Three infrared arrays must lie in one plane, side by side, on a common plate held at 55 or 80 K.

- Datum: plate centre. Arrays at x = -41, 0 and 41, in molybdenum packages 40 mm square.
- Each has feet at (±14, -14) and (0, 15) from its centre, on shims, with M2.5 screws from behind, and a 2.5 mm pin at (-15, 10).
- A plug, 23 x 3.2 mm, must reach the centre of each array's back after mounting.
- Filter holder in front: M3 screws at (-75, 0) and (40, ±33), 2.5 mm pins at (-69, -16) and (69, 16).
- Support frame behind: M3 threads at (±82, ±27).
- Copper cold finger behind at (79, 0), 12 mm, M5 thread. A heater and a thermometer, each 30 x 10 mm, are glued behind.
- Each array gives off 33 mW.
- 15 g at launch; two a year.

An array's feet are 28 mm apart. Cooled down, aluminium would shrink about 0.09 mm more than molybdenum over that length, and strain the array. Titanium shrinks only about 0.02 mm more, so I mill the plate from titanium grade 2.

Titanium conducts heat poorly. The arrays lie 38, 79 and 120 mm from the finger. With 33 mW from each through 464 mm², and 15 W/m K, the farthest runs 0.033 x 0.237/(15 x 0.000464) = 1.1 K warmer than the finger. I accept that, and the thickness of 8 mm helps.

The plate is 180 x 76 mm, which takes in all the screws. Behind each array is a window of 25 x 18 mm, enough for the plug and for tweezers to guide it. Five tight pin holes place the arrays and the filter holder from the same piece. An array has only one pin, though, and its 2.9 mm screw holes let it turn about that by 0.2/38 rad, or 0.3°, either way. So the arrays must be squared up in a jig before their screws are tightened. The holder's M3 threads run right through. The long edges have two shallow notches on the arrays' side.

The part in CadQuery (millimetres):

```python
"""Mosaic plate, with x and y from its centre. z = 0 is at the arrays' front faces and z points to the back, so the plate lies from z = 9 to 17."""

import cadquery as cq

DETECTOR_PITCH = 41
DETECTOR_FEET, DETECTOR_PIN = [(-14, -14), (14, -14), (0, 15)], (-15, 10)
HOLDER_EARS, HOLDER_PINS = [(-75, 0), (40, -33), (40, 33)], [(-69, -16), (69, 16)]
MOSAIC, MOSAIC_Z, MOSAIC_T, MOSAIC_SCREWS_AT = (180, 76), 9, 8, (82, 27)
MOSAIC_WINDOW, MOSAIC_NOTCH = (25, 18), (14, 12, 4)
FINGER_X = 79
CLEARANCE = {2.5: 2.9, 3: 3.4, 5: 5.5}
TIGHT = -0.02
PIN_D, PIN_DEPTH = 2.5, 4

ROW = [(k * DETECTOR_PITCH, 0) for k in (-1, 0, 1)]
DETECTOR_PADS = [(k * DETECTOR_PITCH + x, y) for k in (-1, 0, 1) for x, y in DETECTOR_FEET]
ALIGNMENT_PINS = [(k * DETECTOR_PITCH + DETECTOR_PIN[0], DETECTOR_PIN[1]) for k in (-1, 0, 1)] + HOLDER_PINS

front = cq.Workplane("XY", origin=(0, 0, MOSAIC_Z))

windows = front.pushPoints(ROW).rect(*MOSAIC_WINDOW).extrude(MOSAIC_T).edges("|Z").fillet(3.2)
notches = (
    front.rarray(1, MOSAIC[1], 1, 2)
    .rect(MOSAIC_NOTCH[0], MOSAIC_NOTCH[1])
    .extrude(MOSAIC_NOTCH[2])
    .edges("|Z")
    .fillet(3.2)
)

plate = front.rect(*MOSAIC).extrude(MOSAIC_T).edges("|Z").fillet(6).cut(windows).cut(notches)

# Holes, all from the front face
plate = (
    plate
    # detector screws
    .pushPoints(DETECTOR_PADS).circle(CLEARANCE[2.5] / 2).cutBlind(MOSAIC_T)
    # mosaic screws
    .rarray(2 * MOSAIC_SCREWS_AT[0], 2 * MOSAIC_SCREWS_AT[1], 2, 2).circle(CLEARANCE[3] / 2).cutBlind(MOSAIC_T)
    # tapped holes for the holder screws
    .pushPoints(HOLDER_EARS).circle(3 / 2).cutBlind(MOSAIC_T)
    # tight dowel holes
    .pushPoints(ALIGNMENT_PINS).circle((PIN_D + TIGHT) / 2).cutBlind(PIN_DEPTH)
    # finger screw
    .pushPoints([(FINGER_X, 0)]).circle(CLEARANCE[5] / 2).cutBlind(MOSAIC_T)
)

result = plate
```
